Owners of a robot vacuum have to cut or pull hair off its roller and brush dust out of its filter, and the hand tool for this is stored in the robot. Its well is 100 mm long, 24 wide and 8.5 deep, with a lid 0.5 above. The tool carries a bought strip of nylon bristles, 16 wide at its root, 19 at its tips, 21 long and 2.5 thick, which sticks out of one end. It is used dry, by hand, with a few newtons. 500,000 are needed a year.

Of the strip's 21 mm, 4 lie in the handle and 17 stick out, so the well leaves 83 for the handle. I make it 78 long, 21 wide and 6.5 high, which leaves 1.5 on each side in the well.

ABS is tough enough for a few newtons and moulds cleanly. A solid bar 6.5 thick would sink, so it is hollowed from below by 4.5. That leaves a 2 mm skin and walls of about 2, with a cross wall near the hook.

The bristle strip sits in a recess 4 deep, 16 wide and 3 high, which takes glue. At the other end a slanting slot runs in from the long edge, 3 wide at its mouth and 2 at its end. Hair slides in and is held while the user pulls. A second slot, 10 x 2.4, passes through near the bristles. All openings, the bristles' recess too, lie along the mould's pull.

CAD program (CadQuery, mm):

```python
"""Cleaning tool."""

import math
import cadquery as cq

DRAFT = 1.0


def rect(x0, x1, y0, y1, r):
    return (
        cq.Sketch()
        .push([((x0 + x1) / 2, (y0 + y1) / 2)])
        .rect(x1 - x0, y1 - y0)
        .reset()
        .vertices()
        .fillet(r)
    )


def make_cleaning_tool():
    tool = cq.Workplane("XY").placeSketch(rect(-30, 48, -10.5, 10.5, 2.5)).extrude(6.5, taper=DRAFT)
    for x0, x1 in ((-24, 34), (36, 46)):
        tool = tool.cut(
            cq.Workplane("XY").placeSketch(rect(x0, x1, -8.5, 8.5, 1)).extrude(4.5, taper=DRAFT)
        )
    tool = tool.cut(cq.Workplane("XY").center(-18, 0).slot2D(10, 2.4, 90).extrude(7))

    # hair hook: the outline holds at z = 7 and widens downwards
    hook = (
        cq.Workplane("XY", origin=(0, 0, -0.5))
        .polyline([(38, -11.5), (41, -11.5), (45, 4), (43, 4)])
        .close()
        .offset2D(7.5 * math.tan(math.radians(DRAFT)), "intersection")
        .extrude(7.5, taper=DRAFT)
    )
    tool = tool.cut(hook)

    # seat of the brush
    seat = cq.Workplane("XY", origin=(-28.5, 0, -1)).rect(5, 16).extrude(4)
    return tool.cut(seat)


result = make_cleaning_tool()
```
